We need the rod that carries a micrometer's push to a wedge, which raises a heated work plate by 0.4 mm per millimetre of rod travel. Positions run along the rod from the micrometer spindle's end, at the normal setting:

- a steel tip of 9 mm diameter, from 0 to 13.5 mm, with a 4 mm hole 8.5 deep in its rear face, chamfered 0.4 mm at the mouth, for a press fit
- a fixed bronze bush with a 5.1 mm bore, from 50 to 64 mm
- the wedge's block, whose front face is at 177 mm, with a reamed 5 mm seat 17 mm deep and an M3 set screw from above

Tip, rod and wedge move together, 20 mm toward the micrometer and 5 mm away. The push reaches 200 N. Micrometer and wedge both stand on one aluminium plate, which warms in use; the work height should drift little. Make 60 a year.

Drift rules out steel. Over 188 mm, brass grows about 0.6 µm per kelvin less than the aluminium plate, which is 0.2 µm in work height. Steel would differ by 2.2 µm, or 0.9 µm in height. Aluminium would match the plate, but a bare aluminium rod scores easily as it slides in the bush.

Drawn brass rod of 5 mm already fits bush and seat, so only one end is turned. That spigot is 4.03 mm in diameter for a press fit in the tip. It is 7.5 mm long, 1 mm shorter than the hole, so the shoulder seats on the tip and carries the push. The hole's chamfer leaves it a ring only 0.1 mm wide, on which 200 N is 130 MPa. Drawn brass bears that. If deburring takes the ring away, the press fit still holds the push alone: its 0.03 mm of interference gives at least 80 MPa, where the tip's steel begins to yield, and on π x 4 x 6.8 = 85 mm² with a friction of 0.1 that is 680 N.

The far end stands on the floor of the wedge's seat at 177 + 17 = 194 mm. With the spigot starting at 6 mm, the whole rod is 188 mm long. The set screw only retains it.

Taken as pinned at both ends and without help from the bush, the rod buckles at π² x 100,000 x 30.7 / 188² = 860 N, four times the load.

The part in build123d (millimetres):

```python
"""Push rod. z = 0 is the spigot's end, 6 mm from the micrometer spindle's end; z runs toward the wedge."""

from build123d import *

def outline(corners):
    """A sketch through corners (u, v), rounded where a corner is (u, v, radius)."""
    with BuildSketch() as sketch:
        area = sum(a[0] * b[1] - a[1] * b[0] for a, b in zip(corners, corners[1:] + corners[:1]))
        Polygon(*[c[:2] for c in (corners if area > 0 else corners[::-1])], align=None)
        for u, v, radius in (c for c in corners if len(c) == 3 and c[2]):
            fillet(sketch.vertices().sort_by_distance((u, v, 0))[0], radius)
    return sketch.sketch


def turned(start, outside, inside=(), edge=0.5):
    """Revolves steps of (diameter, length) about z, outside and inside both from start, with the corners chamfered where the steps leave room."""
    def stair(steps):
        z, points = start, []
        for d, length in steps:
            points += [(d / 2, z), (d / 2, z + length)]
            z += length
        return points

    total = sum(length for _, length in outside)
    rest = total - sum(length for _, length in inside)
    corners, points = stair(outside) + stair([*inside, (0, rest)] if rest > 1e-6 else inside)[::-1], []
    for k, corner in enumerate(corners):
        here = Vector(corner)
        back, on = Vector(corners[k - 1]) - here, Vector(corners[(k + 1) % len(corners)]) - here
        if edge and on.cross(back).Z > 0 and corner[0] > 1.5 and min(back.length, on.length) > 2.2 * edge:
            points += [tuple(here + way.normalized() * edge)[:2] for way in (back, on)]
        else:
            points.append(corner)
    revolve(Plane.XZ * outline(points), Axis.Z)


ROD_L = 188

with BuildPart() as rod:
    turned(0, [(4.03, 7.5), (5, ROD_L - 7.5)], edge=0.3)

result = rod.part
```
